Two of these hold an autotransformer, an estimated 20 kg, to the upright steel back of a wall-hung voltage stabilizer. One sits behind each yoke. The yokes are 158 mm apart, and the centre of mass is 67 mm from the back.

Measure from the yoke's middle. The yoke is 44 mm high, and its rear face stands 31.8 mm off the case's back. Two M6 core bolts, at 50 mm to each side, must squeeze its corners. The coil's end plates start 22 mm from the middle.

Holes of 8 mm in the back, at 114.25 mm to each side, take M6 screws from outside. The case's side flanges are 267.6 mm apart. While the screws go in, the lower strap rests on two ledges, 18 mm below the middle and centred 94 mm to each side. The ledges reach 20 mm from the back.

Over the upper yoke a 10 mm² cable needs ties 27 mm above the middle, at the centre and 78 mm aside. We need 2,400 a year.

The yoke has to stand 31.8 mm off the back, so the strap is a hat, laser cut and folded from 3 mm S235 and zinc plated. Four straight bends need no die.

The weight tips the transformer forward and pulls the upper strap with 20 × 9.81 × 67/158 = 83 N. At a core-bolt hole that gives at most 41.5 N × 64 mm / (29.4 × 3²/6 mm³) = 60 MPa, against a yield of 235 MPa.

The strap is 36 mm high. Its lower edge therefore meets the ledges, with the uprights directly over them, and it stays 4 mm clear of the coil's end plates. At 264 mm overall, the feet have 1.8 mm to each side flange, which guides them to their holes. The feet have 8.7 mm holes for pressed-in M6 nuts, because the screws come from outside.

Three ears reach 18 mm beyond the edge, each with a 9 × 3 mm slot. The cable is tied to the middle one and one of the outer ones, clear of the yoke. The lower strap is turned over, so that its ears too point away from the coil, and they pass 8.8 mm in front of the ledges.

The model, in FreeCAD:

```python
"""Core strap. A hat that holds a yoke off the back of the case; z = 0 lies under its feet.

y = 0 is the yoke's middle, and y points away from the coil: up in the upper strap, down in the lower."""

import FreeCAD as App
import Part
from FreeCAD import Vector

WIDTH = 270
SHEET = 1.2  # the case's back; every sheet is bent at an inside radius of its thickness
MOUNT_X = 114.25
STACK = 70
LIMB_X = 50
CORE_Y = 68
CORE_REAR = CORE_Y - STACK / 2
CLAMP_H = 36
CLAMP_R = 3
STRAP_T = 3
STRAP_WEB_X = 94
STRAP_L = WIDTH - 6
TIE_EAR = (18, 36)
TIE_EAR_Z = 27
TIE_EAR_PITCH = 78
CLEAR = {3: 3.4, 4: 4.5, 5: 5.5, 6: 6.6}
TIE_SLOT = (9, 3)
CLINCH = {3: (4.2, 6.3, 1.5), 4: (5.4, 7.9, 2), 6: (8.7, 11, 4)}  # shank, body, height


def folded(points, t):
    """The section of a sheet whose middle runs through the points, at right angles."""
    radius = 1.5 * t
    middle = [Vector(x, 0, z) for x, z in points]
    first = (middle[1] - middle[0]).normalize()
    at = middle[0] - Vector(-first.z, 0, first.x) * (t / 2)
    edges = []
    # out along one face of the sheet, and back along the other
    for path in (middle, middle[::-1]):
        along = [(b - a).normalize() for a, b in zip(path, path[1:])]
        across = [Vector(-d.z, 0, d.x) * (t / 2) for d in along]
        corner = path[0] + across[0]
        edges.append(Part.LineSegment(at, corner).toShape())
        at = corner
        for i in range(1, len(path) - 1):
            before, after = along[i - 1], along[i]
            centre = path[i] + (after - before) * radius
            start = path[i] - before * radius + across[i - 1]
            end = path[i] + after * radius + across[i]
            crown = centre + (before - after).normalize() * (start - centre).Length
            edges.append(Part.LineSegment(at, start).toShape())
            edges.append(Part.Arc(start, crown, end).toShape())
            at = end
        corner = path[-1] + across[-1]
        edges.append(Part.LineSegment(at, corner).toShape())
        at = corner
    return Part.Face(Part.Wire(edges))


def leg(length, height, t, corner):
    """A plain flange, with rounded free corners."""
    flat = Part.makeBox(length, height, t, Vector(-length / 2, 0, 0))
    free = [e for e in flat.Edges
            if abs(e.CenterOfMass.y - height) < 1e-6 and abs(e.CenterOfMass.z - t / 2) < 1e-6]
    return flat.makeFillet(corner, free)


def slot(length, width, t):
    """A round-ended slot along x, centred on the origin."""
    x, r = (length - width) / 2, width / 2
    outline = Part.Wire([
        Part.LineSegment(Vector(-x, -r, 0), Vector(x, -r, 0)).toShape(),
        Part.Arc(Vector(x, -r, 0), Vector(x + r, 0, 0), Vector(x, r, 0)).toShape(),
        Part.LineSegment(Vector(x, r, 0), Vector(-x, r, 0)).toShape(),
        Part.Arc(Vector(-x, r, 0), Vector(-x - r, 0, 0), Vector(-x, -r, 0)).toShape(),
    ])
    return Part.Face(outline).extrude(Vector(0, 0, t))


STRAP_HALF = [(STRAP_WEB_X, CORE_REAR - SHEET - STRAP_T / 2), (STRAP_WEB_X, STRAP_T / 2), (STRAP_L / 2, STRAP_T / 2)]
STRAP_LINE = [(-x, z) for x, z in reversed(STRAP_HALF)] + STRAP_HALF


def strap_ears():
    """They stand out beyond the yoke, and the input feed is tied to them, clear of the core."""
    hole = slot(*TIE_SLOT, STRAP_T + 2).translated(Vector(0, TIE_EAR_Z, -1))
    ear = leg(*TIE_EAR, STRAP_T, CLAMP_R).cut(hole)
    z = CORE_REAR - SHEET - STRAP_T
    return [ear.translated(Vector(x, 0, z)) for x in (-TIE_EAR_PITCH, 0, TIE_EAR_PITCH)]


section = folded(STRAP_LINE, STRAP_T).translated(Vector(0, -CLAMP_H / 2, 0))
strap = section.extrude(Vector(0, CLAMP_H, 0))
strap = strap.multiFuse(strap_ears()).removeSplitter()

holes = []
for x, d in ((MOUNT_X, CLINCH[6][0]), (LIMB_X, CLEAR[6])):
    for side in (-1, 1):
        holes.append(Part.makeCylinder(d / 2, CORE_REAR + 2, Vector(side * x, 0, -1)))
strap = strap.cut(Part.makeCompound(holes))

result = strap
Part.show(result)
```
